- Job: shade the floor of a hydraulic oil tank from the front face of an engine silencer below and behind it.
- Datum: tank floor's underside z = 0, machine's centre plane x = 0 (right positive), silencer's front face y = 0 (forward positive).
- Silencer: x −115 to 78, y −140 to 0, z −245 to −105.
- Tank floor: 3 mm mild steel, reaching forward to y = 169. Another screen already covers it up to y = 17.
- A drain plug at x = 180, y = 130 must stay within a spanner's reach.
- Between x = −200 and 100, hydraulic hoses pass from 200 mm below the floor downward.
- Carries only its own weight, with engine vibration, heat and oil mist.
- 40 a year.

A flat sheet against the floor would pass its heat straight on, so I want a sheet standing off in the air. A shallow tray of 2 mm S235, 135 mm from rear to front, does it with four bends. Its flat lies 16 mm below the floor from x = −130 to 90, and both sides are bent up at 45° to 20 mm flanges, welded to the floor.

The tray runs from y = 20 to 155, just ahead of the existing screen. It shades the floor above it from the whole front face, but for the 3 mm gap between the two screens, and its flat has air on both sides. Its right flange stops at x = 126, 54 mm short of the drain plug's axis, and its underside is 182 mm above the hoses.

It is not a full enclosure. The silencer can still see some of the floor past the tray's edges: through the gap, in the last 14 mm ahead of it and out beyond both flanges, so the oil's temperature should be measured on the first machine.

A plainer strip of 3 mm sheet, with one flange and one bend at x = −150, misses the job on the right. Sloping 200 mm across and 150 mm down, it drops below the silencer's top edge at x = −10, and from there on the upper part of the front face sees the floor over the sheet: 45 mm of its height at x = 50. There the strip ends, 28 mm short of the silencer's right end. It is also a 250 mm tongue held at one end, which swings at about 40 Hz. The engine passes that at 2400 rpm on every start, and the weld in the tank's floor takes the shaking.

The tray is held at both ends. Its 220 mm flat swings at 97 Hz even if the bends give like hinges, and the engine's top speed of 3600 rpm is only 60 Hz.

The part in OpenSCAD (millimetres):

```openscad
// Heat shield. The origin is on the left flange's upper face: x = -150, y = 75, z = 0 from the brief's datum.

$fn = 96;

THIN = 2;
TRAY_X = [20, 240];  // the tray's flat, from the origin
TRAY_Y = [-55, 80];
SCREEN_DROP = 16;  // from the tank's floor down to the flat

function unit(v) = v / norm(v);
function left_of(way) = [-way.y, way.x];

// Points of one bend, on the face that lies d to the left of the path.
function bend(before, p, after, t, r, d) =
    let (
        u = unit(p - before),
        v = unit(after - p),
        turn = atan2(cross(u, v), u * v),
        side = sign(turn),
        near = r + (side > 0 ? t : 0),
        centre = p - u * near * tan(abs(turn) / 2) + left_of(u) * side * near,
        heading = atan2(u.y, u.x),
        steps = ceil($fn * abs(turn) / 360)
    )
    [for (i = [0 : steps])
        let (a = heading + turn * i / steps)
        centre - [-sin(a), cos(a)] * (side * near - d)];

// One face of the sheet, d to the left of the path.
function sheet_face(path, t, r, d) =
    let (n = len(path) - 1)
    concat(
        [path[0] + left_of(unit(path[1] - path[0])) * d],
        [for (k = [1 : n - 1]) each bend(path[k - 1], path[k], path[k + 1], t, r, d)],
        [path[n] + left_of(unit(path[n] - path[n - 1])) * d]
    );

// Bent sheet from y = a to y = b: path (x, z) is one face, the thickness lies to its left, r is the inside radius.
module fold(a, b, path, t, r) {
    far = sheet_face(path, t, r, t);
    translate([0, b, 0])
        rotate([90, 0, 0])
            linear_extrude(height = b - a)
                polygon(concat(
                    sheet_face(path, t, r, 0),
                    [for (i = [len(far) - 1 : -1 : 0]) far[i]]
                ));
}

left = TRAY_X[0];
right = TRAY_X[1];
rise = SCREEN_DROP;  // the sides stand at 45 degrees, and end in flanges of 20

fold(TRAY_Y[0], TRAY_Y[1], [
    [right + rise + 20, 0],
    [right + rise, 0],
    [right, -rise],
    [left, -rise],
    [left - rise, 0],
    [left - rise - 20, 0]
], THIN, 2);
```
